The robot's side panels are lifted in by hand, with no screws at the foot. Two supports per panel hold that foot; design the support, 40 a year.

It stands on a horizontal deck with one M5 thread, 25 mm inward from the support's outer face at deck level. It carries a 20 × 9 mm pot magnet, fixed by an M4 screw from behind. The magnet's axis is 80 mm up a line that leans inward 4.9 degrees, like the panel.

A steel hook on the panel, 22 mm wide, passes over the support 12 mm above the magnet's axis and drops 7 mm behind it. The hook's inner face is 4.5 mm behind the magnet's seat. It should have about 1.5 mm of play.

If someone pries at the panel's foot, one support may take 150 N outward at its top. Allow for about 2 mm of adjustment in or out.

An angle of sheet steel is enough: 3 mm S235, laser-cut, bent once and zinc-plated. Three millimetres leaves exactly 1.5 mm of play in front of the hook.

The leg is 92 mm long and leans 4.9 degrees over its foot. Its top edge is thus 12 mm above the magnet, right under the hook, and is itself the catch. The magnet's screw goes through a 4.5 mm hole at 80 mm.

Prying sets the width. With 150 N near the top, the bend carries 150 × 88 = 13,200 Nmm. At 60 mm wide that is 13,200 / 90 = 147 MPa. At 24 mm, just enough for the magnet, it would be 367 MPa, and the steel would yield.

The foot is 40 mm long. Its screw hole is a slot with 4 mm between centres, which gives 2 mm each way.

CAD program (CadQuery, mm):

```python
"""Low catch bracket."""

import math
import cadquery as cq

CLEAR = {3: 3.4, 4: 4.5, 5: 5.5, 6: 6.6, 8: 9, 10: 11}
BRACKET_THICK, BRACKET_FOOT, BRACKET_SCREW = 3, 40, 25


def sin(degrees):
    return math.sin(math.radians(degrees))


def cos(degrees):
    return math.cos(math.radians(degrees))


high, lean, pad, width = 92, 4.9, 80, 60

# Sheet bent along its outer faces; inside radius one thickness
top = (high * sin(lean), high * cos(lean))
inner = (BRACKET_THICK * cos(lean) / (1 - sin(lean)), BRACKET_THICK)
bracket = (
    cq.Workplane("XZ")
    .polyline([
        top,
        (0, 0),
        (BRACKET_FOOT, 0),
        (BRACKET_FOOT, BRACKET_THICK),
        inner,
        (top[0] + BRACKET_THICK * cos(lean), top[1] - BRACKET_THICK * sin(lean)),
    ])
    .close()
    .extrude(width / 2, both=True)
)
bracket = bracket.edges(cq.selectors.NearestToPointSelector((0, 0, 0))).fillet(2 * BRACKET_THICK)
bracket = bracket.edges(cq.selectors.NearestToPointSelector((inner[0], 0, inner[1]))).fillet(BRACKET_THICK)

# Screw slot in the foot
slot = (
    cq.Workplane("XY")
    .center(BRACKET_SCREW, 0)
    .slot2D(4 + CLEAR[5], CLEAR[5])
    .extrude(BRACKET_THICK)
)

# Hole square through the leaning pad
pad_plane = cq.Plane(
    origin=(pad * sin(lean), 0, pad * cos(lean)),
    xDir=(0, 1, 0),
    normal=(cos(lean), 0, -sin(lean)),
)
hole = cq.Workplane(pad_plane).circle(CLEAR[4] / 2).extrude(5, both=True)

result = bracket.cut(slot).cut(hole)
```
